Between a 180 W processor and the heat pipes of its cooler sits one plate, soldered to pipes and base and greased to the lid. The lid's flat top is 54 x 72 mm, and the contact must be flat within 0.05 mm over 25 mm. Datum is the centre of the plate's top face, y along the long side. The top bears on a seat in the base, 54.4 x 72.4 mm with 2 mm corners, 2.4 mm above the base's underside. Four flattened pipes, 7.7 x 3 mm with round edges, reach 1.5 mm below the top. Two enter from the right at y = -6 and 3, turn forward from x = 19.7 and 17.5 by 33 and 22 degrees on an 18 mm radius, and end at x = -21.5. Two run straight from the left, at y = 12 and 21, to x = 21.5. Yearly need: 50,000.

Copper spreads the heat from the dies to the pipes. The plate covers the lid's whole flat, 54 x 72 mm, and has 0.2 mm of play all round in the base's seat. At 2.9 mm thick it stands 0.5 mm proud of the base, so only the plate touches the lid.

Each pipe gets a groove 8 mm wide and 1.6 mm deep, which leaves 0.1 mm for solder underneath. The floor's edges have a 1.5 mm radius to match the pipe. Under the grooves 1.3 mm of copper remains, and the two straight grooves have a 1 mm rib between them.

It is blanked from strip, and one cutter width mills all four grooves. Soldering can distort it, so the blank carries 0.3 mm extra on the processor's face, which is skimmed after soldering.

CAD program (CadQuery, mm):

```python
"""Contact plate."""

from math import cos, hypot, radians, sin, tan
import cadquery as cq

WINDOW_X = 33
CONTACT_W = 54
CONTACT_L = 72
CONTACT_T = 2.9
CONTACT_R = 2
CONTACT_SEAT = 1.6  # the plate's top lies so far under the base's top, and its lower face stands proud of the base's underside
FLAT_T = 3
SOLDER = 0.1
GROOVE_W, GROOVE_DEPTH = 8, FLAT_T + 2 * SOLDER - CONTACT_SEAT  # the pipes' beds in the plate
PIPES = [(-6, -6, 30, 1, 33), (3, 3, 50, 1, 22), (12, 29.2, 50, -1, 0), (21, 37.5, 30, -1, 0)]  # two legs veer over the processor's front dies
PIPE_R = 18
PIPE_BACK = 35.5
PIPE_TAIL = 21.5
PIPE_DEPTH = SOLDER + FLAT_T / 2


def pipe_bend(foot, y, z):
    """The span of a pipe's U, and the radius of its bends."""
    span = hypot(y - foot, z + PIPE_DEPTH)
    return span, min(PIPE_R, span / 2)


def pipe_track(foot, y, z, side, veer, reach):
    """The outline of a lower leg's groove, drawn on under its U as far as reach from the middle."""
    sketch = cq.Workplane("XY", origin=(0, foot, 0))
    if not veer:
        return sketch.center(side * (reach - PIPE_TAIL) / 2, 0).slot2D(reach + PIPE_TAIL + GROOVE_W, GROOVE_W)

    w = GROOVE_W / 2
    a = radians(veer)
    end = PIPE_BACK - pipe_bend(foot, y, z)[1]
    tail_y = PIPE_R * (cos(a) - 1) - (end - PIPE_R * sin(a) + PIPE_TAIL) * tan(a)

    def bend(d):
        return end - (PIPE_R + d) * sin(a), (PIPE_R + d) * cos(a) - PIPE_R

    def tail(d):
        return -PIPE_TAIL - d * sin(a), tail_y + d * cos(a)

    return (
        sketch.moveTo(reach, w)
        .lineTo(end, w)
        .tangentArcPoint(bend(w), relative=False)
        .lineTo(*tail(w))
        .tangentArcPoint(tail(-w), relative=False)
        .lineTo(*bend(-w))
        .tangentArcPoint((end, -w), relative=False)
        .lineTo(reach, -w)
        .tangentArcPoint((reach, w), relative=False)
        .close()
    )


plate = (
    cq.Workplane("XY", origin=(0, 0, -CONTACT_T))
    .box(CONTACT_W, CONTACT_L, CONTACT_T, centered=(True, True, False))
    .edges("|Z")
    .fillet(CONTACT_R)
)
for p in PIPES:
    groove = pipe_track(*p, WINDOW_X).extrude(-GROOVE_DEPTH).faces("<Z").edges().fillet(FLAT_T / 2)
    plate = plate.cut(groove)

result = plate
```
